- Houses the plug connection between a stepper motor's leads and the panel socket of a laser's rotary axis.
- Datum: underside of the 12 mm tray above (z = 0), tray's front edge (x = 0), motor's centreline (y = 0).
- The laser's table lies at z = -18. The bed's side is at y = 19.
- The tray ends at x = 118; behind it a cover closes the space above z = 12.
- Leads and plug come down through the tray between x = 22 and 44.
- Mated plugs: 24.9 x 15.8 x 6.6 mm; their latch stands 5.6 mm over their centre.
- GX16 socket, facing backward: panel hole 16.2 mm, flange 19 mm, solder cups 12 mm deep behind the panel.
- M4 threads in the tray at x = 49 and 87, y = ±11.5.
- 48 V, 2.8 A; dust and sparks. Units a year: 300.

The socket decides the shape. Its 19 mm flange can't fit between tray and table, so the box runs on behind the tray and rises there to z = 11.5. The hole sits at z = -4 in a 2 mm back wall, with a room 41 mm long behind it for cups and wire bends.

The rest is 34 mm wide and 16 mm deep, which leaves 2 mm to the table and 2 mm to the bed. The tray serves as lid as far as x = 118; the last 16 mm of the socket's room lie under the cover, which clears the box's rim by 0.5 mm. Metal dust can get through this gap, and would short bare solder cups at 48 V. So each cup has a heat-shrink sleeve (3 mm, 3:1, 10 mm long), which covers the 4.5 mm of cup that stand out of the socket's insert and about 5 mm of the wire. The sleeves go on the wires before soldering and are shrunk before the socket goes into the box; they end 17.5 mm behind the panel, which leaves 23.5 mm of the room for the bends. A cradle with 0.5 mm of room at its sides and ends holds the mated plugs, and channels 11 mm wide lead the wires in and out.

Four M4 screws enter from below in deep counterbores and grip 5 mm of metal, so their heads stay off the table. The front end slopes at 25 degrees. The box is milled from 6061 bar: every pocket is open upward and needs one set-up, the counterbores below and the socket's hole behind need one more each, and 300 a year don't call for a mould.

The part in build123d (millimetres):

```python
"""Junction box."""

import math
from build123d import *

CLEAR = {3: 3.4, 4: 4.5, 5: 5.5, 6: 6.6}
CBORE = {4: 8, 5: 10, 6: 11}
PLATE_T = 12
TRAY_L = 118
BOX_X, BOX_W, BOX_DEEP, BOX_WALL, BOX_PLAY = (20, 136), 34, 16, 2, 0.5
BOX_NOSE, BOX_SLOPE = 4, 25
BOX_SCREWS, BOX_SCREW_Y, BOX_GRIP = (49, 87), 11.5, 5
SOCKET_DOWN, SOCKET_HOLE, SOCKET_ROOM = 4, 16.2, (41, 6)  # GX16; the room behind it: length, corners
PLUG_X = 63.5
CRADLE_R = 1.5
WAY_X, WAY_W, WAY_DEEP = (31, 100), 11, 7.5  # for the leads, each side of the plugs
MOTOR_PLUG, BOX_PLUG, PLUG_IN, PLUG_LATCH = (14, 12.8, 4.4), (16.9, 15.8, 6.6), 6, 5.6


def tan(angle):
    return math.tan(math.radians(angle))


def hole(d, depth):
    """A hole that goes down from each of the current locations."""
    Cylinder(d / 2, depth, align=(Align.CENTER, Align.CENTER, Align.MAX), mode=Mode.SUBTRACT)


def counterbored(d, sink, depth):
    hole(CBORE[d], sink)
    hole(CLEAR[d], depth)


def facing(origin, out, x_dir=(0, 0, 1)):
    return Location(Plane(origin, x_dir, out))


def underneath(x, y, z):
    return facing((x, y, z), (0, 0, -1), (1, 0, 0))


BOX_BOLTS = [(x, side * BOX_SCREW_Y) for x in BOX_SCREWS for side in (-1, 1)]
PLUG_DOWN, PLUG_ENDS = PLUG_LATCH + BOX_PLAY, (PLUG_IN - MOTOR_PLUG[0], BOX_PLUG[0])
CRADLE_X, CRADLE_DEEP = PLUG_X + sum(PLUG_ENDS) / 2, PLUG_DOWN + BOX_PLUG[2] / 2
CRADLE = (PLUG_ENDS[1] - PLUG_ENDS[0] + 2 * BOX_PLAY, BOX_PLUG[1] + 2 * BOX_PLAY)
BOX_HEAD_X, BOX_HEAD_H = TRAY_L + BOX_PLAY, PLATE_T - BOX_PLAY  # behind the tray it stands up to the belt cover's lip
ROOM_X, ROOM = BOX_X[1] - BOX_WALL - SOCKET_ROOM[0] / 2, (SOCKET_ROOM[0], BOX_W - 2 * BOX_WALL)

front, back = BOX_X
with BuildPart() as box:
    with BuildSketch(Plane.XZ):
        Polygon((front, 0), (front, -BOX_NOSE), (front + (BOX_DEEP - BOX_NOSE) / tan(BOX_SLOPE), -BOX_DEEP), (back, -BOX_DEEP),
                (back, BOX_HEAD_H), (BOX_HEAD_X, BOX_HEAD_H), (BOX_HEAD_X, 0), align=None)
    extrude(amount=BOX_W / 2, both=True)
    with BuildSketch(Plane.XY.offset(BOX_WALL - BOX_DEEP)):  # room behind the socket, whose solder cups are sleeved against dust
        with Locations((ROOM_X, 0)):
            RectangleRounded(*ROOM, SOCKET_ROOM[1])
    extrude(amount=BOX_DEEP + BOX_HEAD_H, mode=Mode.SUBTRACT)
    with BuildSketch():  # the leads' way
        with Locations((sum(WAY_X) / 2, 0)):
            SlotOverall(WAY_X[1] - WAY_X[0], WAY_W)
    extrude(amount=-WAY_DEEP, mode=Mode.SUBTRACT)
    with BuildSketch():  # cradle of the mated plugs
        with Locations((CRADLE_X, 0)):
            RectangleRounded(*CRADLE, CRADLE_R)
    extrude(amount=-CRADLE_DEEP, mode=Mode.SUBTRACT)
    with Locations(*[underneath(x, y, -BOX_DEEP) for x, y in BOX_BOLTS]):
        counterbored(4, BOX_DEEP - BOX_GRIP, BOX_DEEP)
    with Locations(facing((back, 0, -SOCKET_DOWN), (1, 0, 0))):
        hole(SOCKET_HOLE, BOX_WALL)

result = box.part
```
